The deck roofs a bench centrifuge's chamber and carries its 4.5 kg drive. Spills and ethanol may reach it. Positions are (x from centreline, y from front), in mm.

- Below, M6-threaded: door posts (±116, 29), (±122, 48); pillars (±155, 217).
- Guard ring: radius 149 to 153 round (0, 168), up to 2.5 out, entering 2.6; open 40.8° each side of front.
- Motor cup: 90 across at (0, 168), whirling 1; four M4 studs, radius 62, at 45°.
- Bucket lock: 22 mm pin at (77, 98). Parked, it reaches 7.7 below the deck's top and mustn't protrude underneath. M3 screws (87, 108), (67, 88).
- Door frame at y 22: M4 screws, x ±22, ±66.
- Door gear, both sides: x 79 to 106, y 22 to 47.
- Passing pillars: 12 across, (±151, 90). Covers: x ±161, slanting across the front corners through (±121.6, 22) and (±145.4, 56).
- On top, M3: valves (32, 300), (92, 300); controller (-62 ±50, 292 ±33).

Quantity: 200 yearly.

The parked lock pin sets the thickness. It reaches 7.7 mm down, so an 8 mm plate hides it, while 7 mm would leave its tip in the buckets' space. The plate is milled from 6061 aluminium.

- A 100 mm hole gives the 90 mm cup 5 mm all round, against about 1 mm of whirl.
- Underneath, a groove 9 mm wide and 3 mm deep takes the ring's rim, with 2.5 mm on each side for rolling error. It runs 3° past each end of the ring and leaves 5 mm of plate above.
- Two notches in the front edge, 29 x 30 mm, let the door gear pass.
- The sides step in to x 143 at the front pillars, which leaves 2 mm.
- The front edge lies against the door frame and has four M4 threads, with 2 mm of metal above and below each.

Cylinder, valves and controller screw into M3 threads cut right through. The six M6 holes are plain, because the posts and pillars have the threads.

The part in FreeCAD (millimetres):

```python
"""Deck."""

import FreeCAD as App
import Part
from FreeCAD import Vector
from math import asin, cos, degrees, radians, sin, tan

UP, FRONT = Vector(0, 0, 1), Vector(0, -1, 0)
SIDES = (1, -1)
HALF = 164
PLATE = 8
SKIN = 1.5
PILLAR = 12
DECK_PILLAR_AT = [(HALF - 2 * SKIN - PILLAR / 2, 217)]
AXIS_Y = 168
GUARD_R = 153
GUARD_T = 4
GATE_X = 100
GROOVE = 3
GROOVE_PLAY = 2.5
DECK = 174
DECK_TOP = DECK + PLATE
SWING_R = 70
HANGER_X = 74
CUP_D = 90
CUP_ROOM = 5
BUFFER_R = 62
INDEX_AT = (HANGER_X + 3, AXIS_Y - SWING_R)
INDEX_L = 57
LOCK_D = 22
FRAME_Y = (16, 22)
JAMB_X = (107, 132)
JAMB_AT = [(116, 29), (122, 48)]
CONTROLLER_AT = (-62, 292, DECK_TOP + 6)
CONTROLLER_HOLES = [(x, y) for x in (-50, 50) for y in (-33, 33)]
BOARD_T = 1.6
VALVES_AT = (62, 300, DECK_TOP)


def both(points):
    return [(s * p[0], *p[1:]) for s in SIDES for p in points]


def whole(half):
    """An outline from its right half."""
    return half + [(-p[0], *p[1:]) for p in half[::-1]]


def at_z(points, z):
    return [(x, y, z) for x, y in points]


def polar(r, angle):
    a = radians(angle)
    return Vector(r * cos(a), r * sin(a), 0)


def ring(r, z):
    return [Vector(0, AXIS_Y, z) + polar(r, a) for a in range(45, 360, 90)]


# diameter, length, way, seats
FIX = {
    "deck": (6, 20, UP, at_z(both(DECK_PILLAR_AT + JAMB_AT), DECK_TOP)),
    "index": (3, 60, UP, [(INDEX_AT[0] + s * 10, INDEX_AT[1] + s * 10, DECK_TOP + INDEX_L - 4) for s in SIDES]),
    "frame": (4, 16, FRONT, both([(x, FRAME_Y[0], DECK + PLATE / 2) for x in (22, 66)])),
    "valves": (3, 25, UP, [(VALVES_AT[0] + s * 30, VALVES_AT[1], DECK_TOP + 18) for s in SIDES]),
    "controller": (3, 12, UP, at_z([(CONTROLLER_AT[0] + x, CONTROLLER_AT[1] + y) for x, y in CONTROLLER_HOLES], CONTROLLER_AT[2] + BOARD_T)),
}
CLEARANCE = {6: 6.6}


def outline(points, z):
    """A face through (x, y, corner radius)."""
    corners = [Vector(x, y, z) for x, y, r in points]
    arcs = []
    for i, p in enumerate(corners):
        r = points[i][2]
        u = (corners[i - 1] - p).normalize()
        v = (corners[(i + 1) % len(corners)] - p).normalize()
        a = u.getAngle(v) / 2
        middle = p + (u + v).normalize() * (r / sin(a) - r)
        arcs.append((p + u * (r / tan(a)), middle, p + v * (r / tan(a))))
    edges = []
    for i, arc in enumerate(arcs):
        edges.append(Part.LineSegment(arcs[i - 1][2], arc[0]).toShape())
        edges.append(Part.Arc(*arc).toShape())
    return Part.Face(Part.Wire(edges))


def slot_arc(centre, r, start, end, width):
    """A face along an arc, with round ends."""
    w = width / 2
    middle = (start + end) / 2
    outer = [centre + polar(r + w, a) for a in (start, middle, end)]
    inner = [centre + polar(r - w, a) for a in (end, middle, start)]
    start_tip = centre + polar(r, start) + polar(w, start - 90)
    end_tip = centre + polar(r, end) + polar(w, end + 90)
    arcs = [outer, (outer[2], end_tip, inner[0]), inner, (inner[2], start_tip, outer[0])]
    return Part.Face(Part.Wire([Part.Arc(*arc).toShape() for arc in arcs]))


def holes(points, way, d, depth):
    return [Part.makeCylinder(d / 2, depth, Vector(*p), way) for p in points]


def cleared(name):
    """Clearance holes."""
    d, length, way, seats = FIX[name]
    return holes(seats, way * -1, CLEARANCE[d], length)


def tapped(name, beyond=2.5):
    d, length, way, seats = FIX[name]
    return holes(seats, way * -1, d, length + beyond)


GATE_ANGLE = degrees(asin(GATE_X / GUARD_R))

front, side = FRAME_Y[1], HALF - 2 * SKIN - 0.5
half = [(78, front, 2), (78, 52, 4.5), (JAMB_X[0], 52, 4.5), (JAMB_X[0], front, 2), (119, front, 3), (143, 56, 10), (143, 98, 10), (side, 131, 10), (side, 235, 10), (125, 336, 10)]
plate = outline(whole(half), DECK).extrude(UP * PLATE)
groove = slot_arc(Vector(0, AXIS_Y, DECK), GUARD_R - GUARD_T / 2, GATE_ANGLE - 93, 273 - GATE_ANGLE, GUARD_T + 2 * GROOVE_PLAY)  # for the guard's rim

cuts = [groove.extrude(UP * GROOVE)]
cuts += holes([(0, AXIS_Y, DECK)], UP, CUP_D + 2 * CUP_ROOM, PLATE)
cuts += holes([(*INDEX_AT, DECK)], UP, LOCK_D + 0.6, PLATE)
cuts += holes(ring(BUFFER_R, DECK), UP, 4, PLATE)
cuts += cleared("deck")
cuts += tapped("frame") + tapped("index")
cuts += tapped("valves", beyond=4) + tapped("controller", beyond=4)

result = plate.cut(cuts)
Part.show(result)
```
